The rotary head of a drilling rig sits between two upright side plates on a flat carriage. Near the bit end nothing yet ties the side plates together. Design that cross piece. Heights are measured from the carriage's upper face, and the drill axis runs 305 mm above it.

- The side plates' inner faces are 600 mm apart. Their edges are about 190 mm high there.
- It is welded to the carriage and to both side plates.
- A drive flange of 330 mm diameter must be drawn forward over it, along the drill axis, for service.
- The drill's torque, 7.7 kNm, loads the side plates as a couple of about 12.4 kN up and down.
- Drilling water and cuttings run over it.
- Quantity: 25 a year.

A plate on edge ties three faces at once, so I cut the cross piece from 12 mm S355 by laser and weld it along the carriage and both sides.

It should be high at the sides, where it braces them, and low in the middle, where the drive flange comes out. At the side plates it stands 185 mm, just under their edges. From there it slopes down to a flat 140 mm wide and 115 mm above the carriage.

The drill axis is then 190 mm above the flat. A flange of 165 mm radius passes with 25 mm to spare, and the slopes lie further away still.

At the lowest section the 12.4 kN makes a shear of 12,400 / (12 x 115) = 9 MPa. The thickness is therefore ample for strength and welds easily to thicker plates.

With square lower corners such a plate is a dam: when the drill slants with its bit end down, water and cuttings stand behind it up to the 115 mm of the flat. I therefore cut off both lower corners by 30 mm at 45 degrees. That drains them, and clears the welds between the carriage and the side plates. Each side edge keeps 155 mm to weld, so the flat is still the lowest section.

The part in CadQuery (millimetres):

```python
"""Carriage apron, seen along the drill axis: y points up from that axis, and the carriage's upper face lies at y = -304.75."""

import cadquery as cq

PAD_T = 10
SHIM_T = 0.5
GUIDE_TOP = -340
CARRIAGE_T = 25
HEAD_X = 300
CARRIAGE_Z = GUIDE_TOP + SHIM_T / 2 + PAD_T
CARRIAGE_TOP = CARRIAGE_Z + CARRIAGE_T
APRON_SNIPE = 30  # the clipped lower corners drain water and cuttings, and clear the side plates' welds
APRON, APRON_T = [(HEAD_X - APRON_SNIPE, CARRIAGE_TOP), (HEAD_X, CARRIAGE_TOP + APRON_SNIPE), (HEAD_X, -120), (70, -190)], 12


def both_halves(half):
    """The corners of an outline that is symmetric about x = 0."""
    return half + [(-x, y) for x, y in half[::-1] if x]


apron = cq.Workplane("XY").polyline(both_halves(APRON)).close().extrude(APRON_T)

result = apron
```
